This part closes the rear of a spindle's stack of release pistons, lets in their air at up to 0.6 MPa, and is the rear stop for the last piston. From its front seating face, the datum, it centres and seals in a 44 mm bore, in which the piston at rest stands 4 mm ahead and takes its air at the centre; the stack is 73.5 mm across, and four M4 threads, 10 mm deep, begin 36 mm ahead of the datum on a 31 mm radius, at 45 degrees to the air inlet. The inlet is a straight M5 fitting with a 10 mm hexagon, which must point sideways; the stack pushes rearwards with 2,640 N in all, there is 20 mm of room behind the datum, and the yearly need is 1,500.

Air has to turn from the side to the centre, so an M5 port is drilled in to the axis, where it meets a 3 mm hole through the spigot. A flat 0.5 mm deep gives the fitting its seat, and the 10 mm thickness suits its 10 mm hexagon.

The cap is turned from 6061-T6, light and easily drilled. Its spigot, 43.96 mm across and 4 mm long, carries an O-ring squeezed by 20%, and its end face is the piston's stop.

Four M4 × 50 screws hold the stack. Each bears 2,640 / 4 = 660 N, or 75 MPa on its 8.78 mm² of thread section. Counterbores 4.5 mm deep sink the heads and leave 5.5 mm of metal beneath, so the screws reach 50 − 5.5 − 36 = 8.5 mm into their threads. A 1.5 mm chamfer takes the sharp edge off the rear.

CAD program (OpenSCAD, mm):

```openscad
// Cap.

$fn = 96;

FIT = 0.04;  // running and slip fits, taken off the shaft
EDGE = 0.3;
TAP_DRILL = 4.2;  // M5
CLEARANCE = 4.5;  // M4
COUNTERBORE = 7.5;  // M4
SEAL_W = 2;
SEAL_LAND = 1;
SPIGOT_L = SEAL_W + 2 * SEAL_LAND;
SEAL_ROOT = 41.6;
BORE = 44;
REAR_D = 73.5;
CAP_L = 10;
CAP_CHAMFER = 1.5;
// M5 port
RELEASE_THREAD = 5;
RELEASE_AT = 5.2;
RELEASE_SEAT_R = REAR_D / 2 - 0.5;
AIR_WAY = 3;
TIE_R = 31;
TIE_SUNK = 4.5;
RELEASE_TAP = 6;
eps = 0.01;

// A place whose z points away from the axis.
module radial(z, r = 0, angle = 0) {
    rotate([0, 0, angle]) translate([r, 0, z]) rotate([0, 90, 0]) children();
}

module boss(d, z0, z1) {
    translate([0, 0, min(z0, z1)]) cylinder(d = d, h = abs(z1 - z0));
}

// A blind hole downward, ending in the drill's point.
module drilled(d, mouth, floor) {
    rotate_extrude()
        polygon([
            [0, floor - d / 2 / tan(59)],
            [d / 2, floor],
            [d / 2, mouth],
            [0, mouth]
        ]);
}

// The cap and its spigot, with the seal's groove and the chamfered rims.
module body() {
    cap_r = REAR_D / 2;
    spigot_r = (BORE - FIT) / 2;
    rotate_extrude($fn = 192)
        polygon([
            [0, -SPIGOT_L],
            [spigot_r - EDGE, -SPIGOT_L],
            [spigot_r, EDGE - SPIGOT_L],
            [spigot_r, SEAL_LAND - SPIGOT_L],
            [SEAL_ROOT / 2, SEAL_LAND - SPIGOT_L],
            [SEAL_ROOT / 2, -SEAL_LAND],
            [spigot_r, -SEAL_LAND],
            [spigot_r, 0],
            [cap_r - EDGE, 0],
            [cap_r, EDGE],
            [cap_r, CAP_L - CAP_CHAMFER],
            [cap_r - CAP_CHAMFER, CAP_L],
            [0, CAP_L]
        ]);
}

module cap() {
    difference() {
        body();
        boss(AIR_WAY, -SPIGOT_L - eps, RELEASE_AT);
        radial(RELEASE_AT, RELEASE_SEAT_R) {
            translate([-REAR_D / 2, -REAR_D / 2, 0]) cube([REAR_D, REAR_D, 1]);
            boss(RELEASE_THREAD, eps, -RELEASE_TAP);
            drilled(TAP_DRILL, eps, -RELEASE_SEAT_R - AIR_WAY);
        }
        for (a = [45:90:315])
            rotate([0, 0, a]) translate([TIE_R, 0, 0]) {
                boss(CLEARANCE, -eps, CAP_L + eps);
                boss(COUNTERBORE, CAP_L - TIE_SUNK, CAP_L + eps);
            }
    }
}

cap();
```
